- Carries the lower ends of three film idlers on a door and swings them in past two fixed rollers.
- Datum: the hinge axis, with the shut door along −x and its inner face at y = 7.5.
- Idler axes: (−7.7, 36.2), (−76.8, 88.3), (−163.3, 110.2). Each has a 10 mm stub with an M4 thread.
- Fixed rollers, 50 across: (−59, 49.5) and (−141.1, 68.8).
- Height: above the rollers' 40 mm housings, which end 7 over the tray, and below their rubber, from 13.
- An 8.5 mm screw head at (−132, 22.3) stops the door.
- An interlock tongue needs two M4 fixings, at (−58.5, 101.8) and (−67.6, 97.6).
- Film loads the middle idler's end with up to 120 N.
- 150 a year, indoors.

Whatever reaches an idler must pass the fixed rollers on the swing. A straight finger, square to the door, would reach the middle idler only through the 6 mm gap between a roller's housing and its rubber. So each finger is an arc about the hinge, of 37, 117 or 197 mm radius. At 16 mm wide, it passes the rollers' circles at 7 mm.

The comb is laser-cut from 4 mm S235, which fits the height between housings and rubber, and is welded to the door. At the middle finger 120 N acts 80 mm from the root: 9.6 N m over 171 mm³ is 56 MPa.

Idler screws are countersunk from below, so their heads don't stand out toward the tray. The middle finger runs on past its idler, to two tapped holes for the interlock's tongue.

The strip along the door is 10.5 mm deep, and its edge meets the stop's screw head.

The model, in OpenSCAD:

```openscad
// Lower carrier. The hinge axis lies at x = -98, y = -68 here, and z = 0 is the underside, toward the tray.

$fn = 96;
eps = 0.01;

CLEAR = 4.5;  // M4 clearance hole, ISO 273
SINK = 9;  // M4 countersink for ISO 10642
DOOR_T = 1.5;
DOOR_Y = -62;
DOOR_HINGE_X = -98;
BOLT_BODY = 12;
BOLT_Y = DOOR_Y - BOLT_BODY / 2;
DOOR_INSIDE = DOOR_Y + DOOR_T;
DOOR_HINGE = [DOOR_HINGE_X, BOLT_Y];
ROLLER_D = 50;
IDLER_D = 25;
FIRST_LANE = 37;
LANE_GAP = 2.5;
LANE_ANGLES = [102, 140, 131, 154, 146];
LANES = [for (k = [0 : len(LANE_ANGLES) - 1]) FIRST_LANE + k * ((ROLLER_D + IDLER_D) / 2 + LANE_GAP)];
CARRIER_T = 4;
CARRIER_X = [-300, -84];
CARRIER_EDGE = -50;
CARRIER_FILLET = 3;
FINGER_W = 16;
INTERLOCK_ANGLE = 115;
TONGUE_SCREWS = [[-10, 0], [-20, 0]];
TONGUE_HOLE_D = 4;
ARC_STEPS = 90;

function polar(r, angle, centre = [0, 0]) = centre + r * [cos(angle), sin(angle)];

function heading(a, b) = atan2(b[1] - a[1], b[0] - a[0]);

function at_interlock(p) =
    polar(LANES[2], INTERLOCK_ANGLE, DOOR_HINGE)
    + polar(p[0], INTERLOCK_ANGLE - 90)
    + polar(p[1], INTERLOCK_ANGLE);

function arc(r, from, to, centre, steps = ARC_STEPS) =
    [for (i = [0 : steps]) polar(r, from + (to - from) * i / steps, centre)];

ENTRY_IDLER = polar(LANES[0], LANE_ANGLES[0], DOOR_HINGE);
MIDDLE_IDLER = polar(LANES[2], LANE_ANGLES[2], DOOR_HINGE);
LAST_IDLER = polar(LANES[4], LANE_ANGLES[4], DOOR_HINGE);

ends = [LANE_ANGLES[0], heading(DOOR_HINGE, at_interlock(TONGUE_SCREWS[0])), LANE_ANGLES[4]];

// A curved finger about the hinge, with a round tip at the angle end.
module finger(r, end) {
    tip = arc(FINGER_W / 2, end, end - 180, polar(r, end, DOOR_HINGE), 48);
    polygon(concat(
        arc(r + FINGER_W / 2, 180, end, DOOR_HINGE),
        [for (i = [1 : len(tip) - 2]) tip[i]],
        arc(r - FINGER_W / 2, end, 180, DOOR_HINGE)
    ));
}

// The straight bar that joins the fingers, rounded at its free upper corner.
module bar() {
    length = CARRIER_X[1] - CARRIER_X[0];
    width = CARRIER_EDGE - BOLT_Y;
    hull() {
        translate([CARRIER_X[0], BOLT_Y]) {
            square([length, width - CARRIER_FILLET]);
            square([length - CARRIER_FILLET, width]);
        }
        translate([CARRIER_X[1] - CARRIER_FILLET, CARRIER_EDGE - CARRIER_FILLET])
            circle(CARRIER_FILLET);
    }
}

module outline() {
    difference() {
        // fillets where the fingers leave the bar
        offset(r = -CARRIER_FILLET) offset(delta = CARRIER_FILLET)
            union() {
                for (i = [0 : 2]) finger(LANES[2 * i], ends[i]);
                bar();
            }
        // room for the door
        translate([CARRIER_X[0] - FINGER_W, BOLT_Y - 1])
            square([CARRIER_X[1] - CARRIER_X[0] + 2 * FINGER_W, DOOR_INSIDE - BOLT_Y + 1]);
    }
}

module holes(points, d, depth) {
    for (p = points)
        translate([p[0], p[1], -eps]) cylinder(d = d, h = depth + 2 * eps);
}

// Screw holes with their heads in the underside.
module countersunk(points, t) {
    holes(points, CLEAR, t);
    for (p = points)
        translate([p[0], p[1], -eps])
            cylinder(r1 = SINK / 2 + eps, r2 = CLEAR / 2, h = (SINK - CLEAR) / 2 + eps);
}

difference() {
    linear_extrude(CARRIER_T) outline();
    countersunk([ENTRY_IDLER, MIDDLE_IDLER, LAST_IDLER], CARRIER_T);
    holes([for (p = TONGUE_SCREWS) at_interlock(p)], TONGUE_HOLE_D, CARRIER_T);
}
```
